- Last gear of a robot's twist axis; turns the hollow tool flange.
- Datum: the flange's 60 mm shoulder, against which the gear is fitted; distances run back from it.
- Seat on the flange: 56.08 mm, ground, 13.5 mm long; the flange is bored to 50 mm.
- Pinion: module 0.8, 18 teeth, hardened, at 42.4 mm centres, with teeth from 3 to 13.5 mm.
- A clamp ring of 85 mm turns with the flange, 1 mm in front of the shoulder.
- The housing floor is 15 mm back; the chamber is 102 mm wide.
- Ratio 4.89. Peak torque 16 N m, up to 105 rpm, ±210°.
- Play in the mesh 0.02 mm, so run-out must be small.
- Runs in grease. 3,000 a year.

The ratio asks for 88 teeth, 72 mm over the tips. With a 56 mm bore that is a thin ring, and a quench after cutting would pull it out of round. I therefore start from 42CrMo4 tube already heat-treated to 32 HRC, hob it, and gas-nitride the flanks 0.15 mm deep. The bore is then ground true to the pitch line.

The tooth force is 16/0.0352 = 455 N. The teeth are 9 mm wide and lie fully within the pinion's. A plain 66 mm collar, 4 mm long, keeps them clear of the clamp ring and lengthens the press seat to 13 mm.

The bore is 56 mm, a 0.08 mm press on the flange. At an estimated 20 MPa it grips 20 x π x 56 x 13 x 0.12 x 0.028 = 154 N m, so no key weakens the ring. Under the teeth 6.2 mm of metal remains.

The model, in CadQuery:

```python
"""Twist gear. z = 0 is its toothed rear face and z runs forward; the collar's end, at z = 13, meets the flange's shoulder."""

import math
import cadquery as cq

TWIST_MODULE, TWIST_WHEEL = 0.8, 88
TWIST_BACKLASH = 0.01


def tooth_gaps(module, teeth, span, backlash):
    """What the hob takes from a blank: 20 degree involute, one tooth on +x."""
    pitch, pressure = module * teeth / 2, math.radians(20)
    base, root, tip = pitch * math.cos(pressure), pitch - 1.25 * module, pitch + 1.1 * module

    def flank(k, r, hand):
        roll = math.acos(base / r)
        half = (math.pi * module / 2 - backlash) / (2 * pitch) + math.tan(pressure) - pressure - math.tan(roll) + roll
        angle = 2 * math.pi * k / teeth + hand * half
        return r * math.cos(angle), r * math.sin(angle)

    gaps = cq.Workplane("XY", origin=(0, 0, span[0])).circle(tip + 1).moveTo(*flank(0, root, -1))
    for k in range(teeth):
        if k > 0:
            gaps = gaps.lineTo(*flank(k, root, -1))
        gaps = (
            gaps.threePointArc(flank(k, (root + pitch) / 2, -1), flank(k, pitch, -1))
            .threePointArc(flank(k, (tip + pitch) / 2, -1), flank(k, tip, -1))
            .lineTo(*flank(k, tip, 1))
            .threePointArc(flank(k, (tip + pitch) / 2, 1), flank(k, pitch, 1))
            .threePointArc(flank(k, (root + pitch) / 2, 1), flank(k, root, 1))
        )
    return gaps.close().extrude(span[1] - span[0])


TIP = TWIST_MODULE * (TWIST_WHEEL + 2) / 2
COLLAR = 66 / 2
BORE = 56 / 2
LENGTH = 13
CHAMFER = 0.3
TWIST_GEAR_TEETH = (0, 9)

shoulder = TWIST_GEAR_TEETH[1]
blank = (
    cq.Workplane("XZ")
    .polyline([
        (TIP - CHAMFER, 0),
        (TIP, CHAMFER),
        (TIP, shoulder - CHAMFER),
        (TIP - CHAMFER, shoulder),
        (COLLAR, shoulder),
        (COLLAR, LENGTH - CHAMFER),
        (COLLAR - CHAMFER, LENGTH),
        (BORE + CHAMFER, LENGTH),
        (BORE, LENGTH - CHAMFER),
        (BORE, CHAMFER),
        (BORE + CHAMFER, 0),
    ])
    .close()
    .revolve(360, (0, 0, 0), (0, 1, 0))
)

gear = blank.cut(tooth_gaps(TWIST_MODULE, TWIST_WHEEL, TWIST_GEAR_TEETH, TWIST_BACKLASH))

result = gear
```
